- Hinge block for a camera tray whose tilt is set by hand and then clamped; the same block serves under the tray and, upside down, on the deck below.
- Datum: the hinge axis.
- Its seat is a 2 mm plate whose face lies 6 mm from the axis, with M3 holes 6 and 12.5 mm along from it.
- The hinge pin is an M3 screw. It comes from the side through a 3 or 6 mm thick part, which must be clamped hard against the block's outer face, 3 mm outboard of the hole line.
- In the tray's hinge, another plate lies 4 mm from the axis on the far side, and the block swings from 10 to 35° over it.
- Pin load up to 45 N. No play is allowed once tightened.
- 400 a year.

Play is what spoils a camera mount, so there is no bush. The pin screw goes straight into a thread in the block and clamps the neighbour face to face. That needs good threads and a flat side, so I mill it from 7075-T6.

It is 6 mm wide, centred on the hole line, which puts its outer face where the neighbour expects it and gives the pin up to 12 turns of thread.

Round the axis the body is 3.5 mm deep. That leaves 0.5 mm to the plate 4 mm away as the tray swings, and 2 mm of metal outside the M3 thread. The corner there is rounded for the same reason.

The two seat holes are drilled right through and tapped 8 mm deep. The block ends at 16 mm, 3.5 mm past the last hole's centre.

CAD program (build123d, mm):

```python
"""Lug. The pivot screw's thread on the origin, the seat on top; two hang under the tray and two stand on the deck."""

import math
from build123d import *

LUG_W = 6
LUG_H = 6
LUG_R = 3.5
LUG_SCREWS = (6, 12.5)
LUG_TAIL = 16


def outline(corners, plane=Plane.XY):
    """A face through corners (x, y, radius)."""
    points, ends = [Vector(x, y) for x, y, _ in corners], []
    with BuildLine() as line:
        for before, corner, after, (_, _, radius) in zip(points[-1:] + points, points, points[1:] + points[:1], corners):
            back, ahead = (before - corner).normalized(), (after - corner).normalized()
            setback = radius / math.tan(math.radians(back.get_angle(ahead)) / 2)
            ends.append((corner + back * setback, corner + ahead * setback))
            if radius:
                TangentArc(*ends[-1], tangent=-back)
        for (_, start), (end, _) in zip(ends, ends[1:] + ends[:1]):
            Line(start, end)
    face = Face(Wire(line.edges()))
    return plane * (face if face.normal_at().Z > 0 else -face)


with BuildPart() as lug:
    profile = [(-LUG_R, LUG_H, 0), (-LUG_R, -LUG_R, LUG_R - 0.1), (8, -LUG_R, 6), (LUG_TAIL, -1.5, 2), (LUG_TAIL, LUG_H, 0)]
    extrude(outline(profile, Plane.XZ), amount=LUG_W / 2, both=True)
    with Locations(Plane.XZ):
        Hole(1.5)
    with Locations(*[(x, 0) for x in LUG_SCREWS]):
        Hole(1.5)

result = lug.part
```
